- Inner half of a steering universal joint on a toy crawler's front axle.
- Datum: the joint's centre, on the steering axis; z outward along the shaft; mm.
- Shaft: steel hexagon, 5 across flats, ending at z = -10.5. A bush face stands at z = -21.6, and this part butts on it.
- The housing's opening is 9.3 wide, from z = -10.5 to -8.5.
- Outer half: a cup 14 outside, bore 8.6 with a chamfered mouth at z = -3.5 and its floor at z = 4.7. A slot 4.1 wide runs right across it. It swivels 25° each way.
- A loose bolt head lies in a 2.8 deep pocket in that floor, flush with it. It must not come out in use.
- Torque: 0.34 N m at stall, 264 rpm. Sand and dust.
- 100,000 a year.

This is a shaft end with a crossbar that drives the cup through its slot. Nylon takes the shocks of a track catching on a stone.

The crossbar is 3.2 mm thick and 13 long, so it stays inside the 14 mm cup. At stall each side pushes about 340 / (2 × 5.4) = 31 N. Where the bar leaves the central 5.4 mm ball, that bends it to about 31 MPa, which nylon bears for a moment.

The neck is 4.6 mm. At 25° it clears the cup's mouth by about 0.3 mm, and its torsion at stall is 18 MPa.

A blunt nose reaches z = 4.3, so the bolt's head can back out only about 0.4 mm of its 2.8 mm pocket, whatever the steering angle.

The sleeve is 9 mm across and pressed onto 11 mm of hexagon. The mould parts through the crossbar, and a side core forms the bore.

The part in build123d (millimetres):

```python
"""T-end. The origin is the middle of the universal joint."""

import math
from build123d import *

DRAFT = 0.6
SHAFT_HEX, FRONT_SHAFT_L, HEX_PRESS = 5, 95, 0.05
BUSH_HALF = 2.4
BUSH_Y = 34
SLEEVE_D = 9
KINGPIN_Y = 58
T_NECK = 4.6
T_BALL = 5.4
T_PIN = 3.2
T_SPAN = 13
T_NOSE = 4.3
ADD = Mode.ADD
CUT = Mode.SUBTRACT
BOTH = (-1, 1)


def polar(r, angle, centre=(0, 0)):
    return centre[0] + r * math.cos(math.radians(angle)), centre[1] + r * math.sin(math.radians(angle))


def shape(points, r=0):
    with BuildSketch() as sketch:
        area = sum(a[0] * b[1] - a[1] * b[0] for a, b in zip(points, [*points[1:], points[0]]))
        Polygon(*(points if area > 0 else points[::-1]), align=None)
        if r:
            fillet(sketch.vertices(), r)
    return sketch.sketch


def hexagon(flats):
    return shape([polar(flats / math.sqrt(3), 60 * k) for k in range(6)])


def pad(sketch, z0, z1, mode=ADD, draft=DRAFT, plane=Plane.XY):
    """Extrudes a sketch from z0 to z1; it narrows on the way by the draft."""
    way = math.copysign(1, z1 - z0)
    for face in sketch.faces():
        solid = Solid.extrude(Pos(0, 0, z0) * face, (0, 0, z1 - z0))
        if draft:
            sides = [f for f in solid.faces() if abs(f.normal_at().Z) < 0.5]
            solid = solid.draft(sides, Plane((0, 0, z0), z_dir=(0, 0, way)), draft)
        add(plane * solid, mode=mode)


def peg(at, d, z0, z1, mode=ADD, draft=DRAFT, plane=Plane.XY):
    """A round boss or hole, d across at z0; it narrows toward z1 by the draft."""
    base, high = Plane((*at, z0), z_dir=(0, 0, z1 - z0)), abs(z1 - z0)
    tip = d / 2 - high * math.tan(math.radians(draft))
    add(plane * (Solid.make_cone(d / 2, tip, high, base) if draft else Solid.make_cylinder(d / 2, high, base)), mode=mode)


def turned(profile, mode=ADD, plane=Plane.XY):
    """Revolves a profile of (radius, z) points about z."""
    add(plane * Solid.revolve(Plane.XZ * shape(profile).face(), 360, Axis.Z), mode=mode)


def ball(at, d, mode=ADD):
    add(Pos(*at) * Solid.make_sphere(d / 2), mode=mode)


def along_x(y=0, z=0):
    return Plane((0, y, z), x_dir=(0, 1, 0), z_dir=(1, 0, 0))


def hex_bore(z0, z1):
    """A press fit on the hexagon shaft, with its lead-in at z0."""
    pad(hexagon(SHAFT_HEX - HEX_PRESS), z0, z1, CUT, 0)
    peg((0, 0), SHAFT_HEX + 1.2, z0, z0 + math.copysign(0.7, z1 - z0), CUT, 45)


bush = BUSH_Y + BUSH_HALF - KINGPIN_Y
with BuildPart() as end:
    turned([(0, bush - 0.15), (SLEEVE_D / 2 - 0.3, bush + 0.05), (SLEEVE_D / 2, bush + 0.45), (SLEEVE_D / 2, -8.5), (T_NECK / 2, -7), (T_NECK / 2, 0), (0, 0)])
    ball((0, 0, 0), T_BALL)
    turned([(0, 1.7), (1.9, 1.7), (1.9, T_NOSE - 0.5), (1, T_NOSE - 0.1), (0, T_NOSE)])
    for side in BOTH:
        turned([(0, 0), (T_PIN / 2, 0), (T_PIN / 2, side * (T_SPAN / 2 - 0.4)), (T_PIN / 2 - 0.4, side * T_SPAN / 2), (0, side * T_SPAN / 2)], plane=along_x())
    hex_bore(bush - 0.2, FRONT_SHAFT_L / 2 - KINGPIN_Y)

result = end.part
```
